Two identical pieces, face to face, make the hub of a drone's free-turning lattice wheel. Design that piece. Heights are from the joint face, radii from the axle.

- Bearing: 20 x 27 x 4 mm, centred on the joint. The outer ring's side face starts at 24.6 mm diameter. The inner ring must stay untouched.
- Five carbon-tube spokes, 4 mm in diameter, 72 degrees apart, centred on the joint, with inner ends at radius 16 mm.
- A fixed collar on the axle: 22.2 mm in diameter near the bearing, widening to 25.5 mm at height 9.5 mm.
- Corner fittings on the spokes start at radius 64 mm.
- Load: 75 N radially on the hub in a hard landing.
- A worn bearing must be replaceable without cutting the spokes loose.
- 40 a year.

Replacing the bearing settles how the hub goes together. The spokes are glued into one half only; the other closes dry on five M2 bolts and lifts off again.

Each half holds 2 mm of the bearing's width. Its shoulder is open to 25 mm diameter, so it touches only the outer ring and clears the collar's nose by 1.4 mm all round. PA12 is sintered with the seat tight, then bored to 27 mm, because sintering alone won't hold a bearing fit.

The half is 9 mm high, 0.5 mm short of the collar's wide part. Arms 6 mm wide reach radius 45 and give each spoke a half-round seat out to radius 27 and a shallower groove beyond. They are hollow from outside to save mass. A 1.2 mm flange, 50 mm across, ties them together away from the joint, where it stiffens them most.

The bolts pass through 2.7 mm ears between the arms, and 7.5 mm windows in the flange let the driver reach them.

The part in CadQuery (millimetres):

```python
"""Hub half. Two of these close on the bearing and five spokes; they meet at z = 0. The spokes are bonded into one while it lies open. The other goes on dry after the cure and closes over them with 0.1 mm of play on the diameter, so it comes off for a new bearing."""

import cadquery as cq

SLIDE = 0.1
LEAD_IN = 0.3
SECTORS = 5
SECTOR = 360 / SECTORS
SPOKE_D = 4
SPOKE_START = 16
SPOKE_WINDOW = 2.6  # the spoke shows between two cheeks
BEARING_OD, BEARING_W = 27, 4
HUB_H, HUB_BARREL_D, HUB_SHOULDER_D = 9, 30.5, 25
HUB_FLANGE_D, HUB_FLANGE_T, HUB_WINDOW_D = 50, 1.2, 7.5
HUB_ARM_R, HUB_ARM_W, HUB_ARM_H, HUB_ARM_WALL = 45, 6, 7.5, 1.2
HUB_BOLT_R, HUB_EAR_D, HUB_EAR_H = 19.5, 6, 2.7
M2_SINTERED = 2.4

flange = HUB_H - HUB_FLANGE_T
hub = (  # barrel and flange
    cq.Workplane("XZ")
    .polyline([(BEARING_OD / 2 + LEAD_IN, 0), (HUB_BARREL_D / 2, 0), (HUB_BARREL_D / 2, flange), (HUB_FLANGE_D / 2, flange), (HUB_FLANGE_D / 2, HUB_H),
               (HUB_SHOULDER_D / 2, HUB_H), (HUB_SHOULDER_D / 2, BEARING_W / 2), (BEARING_OD / 2, BEARING_W / 2), (BEARING_OD / 2, LEAD_IN)])
    .close()
    .revolve(360, (0, 0, 0), (0, 1, 0))
)
root, knee = HUB_BARREL_D / 2 - 1, HUB_FLANGE_D / 2 + 2
arm = (  # an arm: a socket, then a cheek
    cq.Workplane("XZ")
    .polyline([(root, 0), (knee, 0), (knee, SPOKE_WINDOW / 2), (HUB_ARM_R, SPOKE_WINDOW / 2), (HUB_ARM_R, HUB_ARM_H), (knee, HUB_ARM_H),
               (HUB_FLANGE_D / 2 - 1, flange + 0.4), (root, flange + 0.4)])
    .close()
    .extrude(HUB_ARM_W / 2, both=True)
)
ear = (  # ears for the bolts
    cq.Workplane("XY")
    .box(HUB_EAR_D + 2, HUB_EAR_D, HUB_EAR_H, centered=(True, True, False))
    .edges("|Z")
    .fillet(1.5)
    .translate((HUB_BOLT_R - 1, 0, 0))
)
for k in range(SECTORS):
    hub = hub.union(arm.rotate((0, 0, 0), (0, 0, 1), k * SECTOR))
    hub = hub.union(ear.rotate((0, 0, 0), (0, 0, 1), (k + 0.5) * SECTOR))

windows = (  # windows for the driver
    cq.Workplane("XY", origin=(0, 0, HUB_H))
    .polarArray(HUB_BOLT_R, SECTOR / 2, 360, SECTORS)
    .circle(HUB_WINDOW_D / 2)
    .extrude(-HUB_FLANGE_T)
)
hollows = (  # the arms are hollow from outside
    cq.Workplane("XY", origin=(0, 0, SPOKE_D / 2 + HUB_ARM_WALL))
    .polarArray((SPOKE_START + HUB_ARM_R - HUB_ARM_WALL) / 2, 0, 360, SECTORS)
    .rect(HUB_ARM_R - HUB_ARM_WALL - SPOKE_START, HUB_ARM_W - 2 * HUB_ARM_WALL)
    .extrude(HUB_H)
)
bolts = (
    cq.Workplane("XY")
    .polarArray(HUB_BOLT_R, SECTOR / 2, 360, SECTORS)
    .circle(M2_SINTERED / 2)
    .extrude(HUB_EAR_H)
)
hub = hub.cut(windows).cut(hollows).cut(bolts)

spoke = cq.Workplane("YZ", origin=(SPOKE_START, 0, 0)).circle((SPOKE_D + SLIDE) / 2).extrude(HUB_ARM_R)
for k in range(SECTORS):
    hub = hub.cut(spoke.rotate((0, 0, 0), (0, 0, 1), k * SECTOR))

result = hub
```
